Under a walking robot's left ankle, one rigid piece joins two bearing blocks to the sole. From the point below the ankle's centre, x outward and y backward, the blocks stand on it with M5 screws from below at (±14, −17) and (±14, 27) and 4 mm dowels at (±5.5, −17) and (±14, 17); four 2.9 mm screws for the foot cover also rise through it, at (−16, −95), (38, −95), (−22, 40) and (20, 40), and a flat rubber sole is bonded underneath. The cover leaves room from x = −33 to 63 at y = −150 and from −36 to 34 at y = 48. The robot with its load, 981 N, may stand on the toe 150 mm ahead of the ankle, on dry indoor floors; 20 are needed a year.

The toe load decides the thickness. At the front screws the moment is 981 N × 133 mm = 130 N m. The plate is 69 mm wide there. Even if I count the counterbores and dowel holes as cut right through, 43 mm remain. With 10 mm of thickness that gives 130,000 / (43 × 10² / 6) = 181 MPa, well within 7075-T6.

The outline fills the cover: 200 mm long, 86 mm wide at the toe and 56 mm at the heel, with the extra width on the outer side.

All screw heads must lie below the bonding face. The M5 counterbores are 5.5 mm deep, which sinks the heads by 0.5 mm and leaves 4.5 mm under them. The cover screws sit 2.6 mm deep.

I mill it in two set-ups. The dowel holes are reamed, since they place the ankle's axis.

The model, in CadQuery:

```python
"""Left foot plate."""

import cadquery as cq

CLEARANCE = {2: 2.4, 2.5: 2.9, 3: 3.4, 4: 4.5, 5: 5.5, 6: 6.6}  # ISO 273 medium
CAP_HEAD = {2: 3.8, 2.5: 4.5, 3: 5.5, 4: 7, 5: 8.5, 6: 10}  # ISO 4762
DOWEL_D = 4
DOWEL_PLAY = 0.02
FOOT_PLATE_T = 10
FOOT_PLATE_EDGE = [(-29, -150, 16), (57, -150, 16), (52, -80, 60), (27, 50, 16), (-29, 50, 16)]
FOOT_PLATE_POSTS = [(-16, -95), (38, -95), (-22, 40), (20, 40)]
FOOT_BOLTS = {-1: [(-14, -17), (14, -17)], 1: [(-14, 27), (14, 27)]}
FOOT_DOWELS = {-1: [(-5.5, -17), (5.5, -17)], 1: [(-14, 17), (14, 17)]}


def rounds(diameter, height, at):
    """Extrudes circles up from the underside."""
    return cq.Workplane("XY").pushPoints(at).circle(diameter / 2).extrude(height)


def counterbored(plate, thread, seat, at):
    return plate.cut(rounds(CLEARANCE[thread], FOOT_PLATE_T, at)).cut(
        rounds(CAP_HEAD[thread] + 0.5, seat, at)
    )


def make_foot_plate():
    plate = (
        cq.Workplane("XY")
        .polyline([(x, y) for x, y, _ in FOOT_PLATE_EDGE])
        .close()
        .extrude(FOOT_PLATE_T)
    )
    for x, y, radius in FOOT_PLATE_EDGE:
        corner = cq.selectors.NearestToPointSelector((x, y, FOOT_PLATE_T / 2))
        plate = plate.edges(corner).fillet(radius)

    plate = counterbored(plate, 5, 5.5, FOOT_BOLTS[1] + FOOT_BOLTS[-1])
    plate = counterbored(plate, 3, 2.6, FOOT_PLATE_POSTS)
    return plate.cut(rounds(DOWEL_D + DOWEL_PLAY, FOOT_PLATE_T, FOOT_DOWELS[1] + FOOT_DOWELS[-1]))


result = make_foot_plate()
```
